A robot's shoulder housing has a round service opening, 100 mm wide, that needs a lid against splashing water; the lid must lift straight off once its screws are out. Round the opening runs a seat face in a 106.4 mm recess, with an O-ring of 100 mm bore and 1.5 mm cord in a rebate 1.2 mm deep, and the skin outside follows a dome of 155 mm radius whose top would lie 11.5 mm outside the seat face. Inside, two posts with M3 threads, 8 mm deep, stand 58 mm apart about the centre and end 0.5 mm outside the seat face, and a marker disc of 25 × 1 mm is to be glued on the middle of the lid; 300 a year.

The lid has to carry on the housing's dome, so its outside is turned to the same 155 mm radius, in 6061-T6. At 106 mm it leaves a 0.2 mm gap in the recess.

A lip, 99.8 mm wide and 4 mm deep, centres it in the opening. The O-ring is pressed only along the axis, by 0.3 mm, so it doesn't grip the lip and the lid lifts off freely.

The inside is flat and rests on the two posts. That makes the lid 11 mm thick in the middle, before the marker's recess. Two M3 screws go in through 6 mm counterbores, which leave 3.5 mm of metal under the heads; an M3 × 10 then has 6.5 mm of thread in the post. Their holes lie inside the lid's O-ring, so they must be sealing screws, with an O-ring of their own under the head. The marker lies in a 25.2 mm recess and stands 0.3 mm proud at its edge.

The part in CadQuery (millimetres):

```python
"""Lower shoulder cap. Its axis is Z and its outside faces -Z. z = 0 is the plane of the housing's neck; the seat face lies at z = -69.5."""

import math
import cadquery as cq

LEAD = 0.5  # lead-in chamfer
EASE = 0.3  # edge break
CLEARANCE = 3.4  # M3
COUNTERBORE = 6

d = 106
crown = 81  # its apex, from the plane of the neck
radius = 155  # of its dome
floor = -70  # its flat inside
dot = 25
screws = 58  # distance between the two
screw = 10
rim = 2.2  # thickness of its edge

CAP_LAND, CAP_LIP, DOT_THICK, DOT_PROUD = 3, 4, 1, 0.3


def height(d):
    return -crown + radius - math.sqrt(radius ** 2 - d * d / 4)


cap_seat = round(height(d) + rim, 1)
dot_seat = round(height(dot) + DOT_THICK - DOT_PROUD, 1)
cap_lip = d - 2 * CAP_LAND - 0.2
recess = dot + 0.2
cap_screw_z = floor - screw + 6.5

lip_outer, lip_inner = cap_lip / 2, cap_lip / 2 - 3
lip_top = cap_seat + CAP_LIP
corner = 1  # radius between lip and floor

piece = (
    cq.Workplane("XZ")
    .moveTo(0, dot_seat)
    .lineTo(recess / 2, dot_seat)
    .lineTo(recess / 2, height(recess))
    .threePointArc((d / 3, height(2 * d / 3)), (d / 2 - 0.4, height(d - 0.8)))
    .lineTo(d / 2, height(d) + 0.4)
    .lineTo(d / 2, cap_seat)
    .lineTo(lip_outer, cap_seat)
    .lineTo(lip_outer, lip_top - LEAD)
    .lineTo(lip_outer - LEAD, lip_top)
    .lineTo(lip_inner + EASE, lip_top)
    .lineTo(lip_inner, lip_top - EASE)
    .lineTo(lip_inner, floor + corner)
    .tangentArcPoint((lip_inner - corner, floor), relative=False)
    .lineTo(0, floor)
    .close()
    .revolve(360, (0, 0, 0), (0, 1, 0))
)

# screw holes, counterbored from the outside
outside = cq.Plane(origin=(0, 0, -crown), xDir=(1, 0, 0), normal=(0, 0, -1))
result = (
    piece.copyWorkplane(cq.Workplane(outside))
    .pushPoints([(screws / 2, 0), (-screws / 2, 0)])
    .cboreHole(CLEARANCE, COUNTERBORE, cap_screw_z + crown)
)
```
